- The moving plate of a spring-applied holding brake. Springs push it on a friction disc; an electromagnet pulls it back.
- Datum: the shaft's axis.
- Magnet: inner pole 27 to 33 mm in radius, outer pole 41 to 49 mm. It pulls 980 N, with 1.3 mWb of flux crossing the plate from pole to pole.
- Springs: twelve of 56 N, 5.6 mm wide, on a 90 mm circle, none nearer than 15° to a spacer.
- Friction disc: 82 mm outside.
- Three fixed spacers, 7 mm in diameter, on the 90 mm circle at 30°, 150° and 270°. They guide the plate and take its torque, about 8.2 N m.
- Stroke 0.15 mm, so thickness counts to a hundredth.
- A hub 43 mm across turns inside. Up to 5 mm of length is free.
- 20,000 a year.

This plate is both a magnetic path and a gauge. Mild steel S235 carries the flux well and can be blanked in a compound die; grinding both faces then brings the thickness within 0.008 mm either way, which stamping can't.

Thickness follows from the flux. At the inner pole's edge the section is 2π × 33 × 4.5 = 933 mm², so 1.3 mWb gives 1.4 T. At 3 mm it would be 2.1 T, in saturation, and the pull would drop.

The ring is 98 mm outside and 54 mm inside, to match the poles. Three open notches, 7.2 mm wide, slide on the spacers with 0.1 mm of play each side. Their floors lie at 41.4 mm radius, just outside the friction disc, so its face stays whole. Each notch bears 8.2 / 0.045 / 3 = 61 N. The mouths are rounded to 1 mm. Thin zinc keeps off rust. At 5 µm a face it adds 0.01 mm, more than the 0.008 mm allowed, so the plate is ground to 4.49 mm and its finished 4.5 mm is gauged over the zinc.

The part in build123d (millimetres):

```python
"""Armature."""

import math
from build123d import *

BRAKE_D = 98
BRAKE_BORE = 54
BRAKE_PCD = 90
BRAKE_SCREW_ANGLE = 30
ARMATURE_T = 4.5
SPACER_D = 7
SPACER_PLAY = 0.2


def armature_outline():
    """Three notches slide on the spacers and carry the braking torque."""
    notch = SPACER_D + SPACER_PLAY
    with BuildSketch() as sketch:
        Circle(BRAKE_D / 2)
        with PolarLocations(BRAKE_PCD / 2 + notch, 3, BRAKE_SCREW_ANGLE):
            SlotCenterToCenter(2 * notch, notch, mode=Mode.SUBTRACT)
        fillet(sketch.vertices().filter_by(lambda corner: math.hypot(corner.X, corner.Y) > BRAKE_D / 2 - 0.1 and abs(corner.Y) > 1), 1)
        Circle(BRAKE_BORE / 2, mode=Mode.SUBTRACT)
    return sketch.sketch


with BuildPart() as armature:
    extrude(armature_outline(), ARMATURE_T)

result = armature.part
```
